Inside a robot joint, this piece holds the motor's stator and the shaft's rear bearing in line with the reducer. Measure from the housing's ledge, positive toward the output. The housing is bored Ø110 H7 before the ledge and Ø92 behind, with 12 M4 threads (every 30° from 15°) and a Ø3 pin (0°) on a 102 mm circle; an adapter clamps at +3 and enters 2 mm at Ø85. The Ø85 stator sits from −31 to −8, the 25 × 37 × 7 bearing from −47 to −40, floating on a 0.8 mm wave spring. On a face at −49 stand a board's three M3 spacers, 37 mm out at 60°, 180° and 300°, and a brake solenoid with two M3 screws 20 mm apart, 30 mm out toward 120°. The motor's plug, 27.4 × 5.4, passes to the rear 30 mm out at 0°. Peak torque is 2.9 N m; 90 yearly.

Stator and bearing must share one axis with the housing's bore, so the case is a cup turned from 6061-T6, with its seats cut about the same axis. It is 52 mm long.

A rim 3 mm thick and Ø109.97 centres it in the Ø110 bore. Twelve Ø4.5 holes let the joint's long screws clamp it to the ledge, and a Ø3.2 hole over the pin fixes its angle.

The barrel is Ø90, 1 mm clear of the housing all round. The stator's seat is Ø85.1, which leaves 0.05 mm for glue and a 2.45 mm wall. A 1.5 mm shoulder stops the stator. At 2.9 N m the bond carries only 68 N round its rim.

The floor is 9 mm thick: it holds the bearing in a Ø37.02 sliding seat with a lip behind the spring, and gives the five M3 threads their full depth. A slot 28 × 6 mm passes the plug.

The model, in CadQuery:

```python
"""Large motor case. The rear bearing slides in its seat, against a spring.
z runs to the output, and the housing's ledge is at z = 39; 0° is along x."""

import math
import cadquery as cq

SHEET_HOLE = {3: 3.4, 4: 4.5, 5: 5.5, 6: 6.6, 8: 9, 2: 2.4, 2.5: 2.9}  # ISO 273 clearance holes
CASE_PIN = (3, 8)
PILOT = 0.015
GRIP = 0.01
BOND = 0.05
LEAD_IN = 0.5
PRELOAD = 0.8  # fitted height of the bearing's spring
MOUNT_ANGLES = (60, 180, 300)
BRAKE_ANGLE = 120

cap_m = 3
# coupling, reducer and output bearing
seat_r, shoulder, plate, m, bolts, outer_r = 55, 39, 3, 4, 12, 51
# motor
case_r, case_z, floor_z, stator_r = 45, -10, -1, 42.5
stack, ball = (8, 31), (25, 37, 7)
lead, lead_slot = (2.4, 30, 11), 6
# brake, encoders and board
ears, mount_r, mount_m = (30, 10), 37, 3


def polar(r, angle):
    return r * math.cos(math.radians(angle)), r * math.sin(math.radians(angle))


front, seat, lip = shoulder + plate, ball[1] / 2 + GRIP, floor_z - ball[2] - PRELOAD
rim, bore = seat_r - PILOT, stator_r + BOND
floor_t = floor_z - case_z

case = (
    cq.Workplane("XZ")
    .polyline([
        (seat - 1.5, case_z),
        (case_r - 1, case_z), (case_r, case_z + 1),
        (case_r, shoulder),
        (rim - LEAD_IN, shoulder), (rim, shoulder + LEAD_IN),
        (rim, front - 0.3), (rim - 0.3, front),
        (bore + LEAD_IN, front), (bore, front - LEAD_IN),
        (bore, stack[0]), (stator_r - 1.5, stack[0]),
        (stator_r - 1.5, floor_z),
        (seat + 0.3, floor_z), (seat, floor_z - 0.3),
        (seat, lip), (seat - 1.5, lip),
    ])
    .close()
    .revolve(360, (0, 0, 0), (0, 1, 0))
)

# flange
case = (
    case.copyWorkplane(cq.Workplane("XY", origin=(0, 0, front)))
    .polarArray(outer_r, 180 / bolts, 360, bolts)
    .circle(SHEET_HOLE[m] / 2)
    .cutBlind(-plate)
    .pushPoints([(outer_r, 0)])
    .circle((CASE_PIN[0] + 0.2) / 2)
    .cutBlind(-plate)
)

# floor
case = (
    case.copyWorkplane(cq.Workplane("XY", origin=(0, 0, case_z)))
    .pushPoints([polar(mount_r, a) for a in MOUNT_ANGLES])
    .circle(mount_m / 2)
    .cutBlind(floor_t)
    .pushPoints([(lead[1], 0)])  # the motor's plug passes this slot
    .slot2D(2 * lead[2] + lead_slot, lead_slot, 90)
    .cutBlind(floor_t)
    .transformed(rotate=(0, 0, BRAKE_ANGLE))
    .pushPoints([(ears[0], side * ears[1]) for side in (-1, 1)])
    .circle(cap_m / 2)
    .cutBlind(floor_t)
)

result = case
```
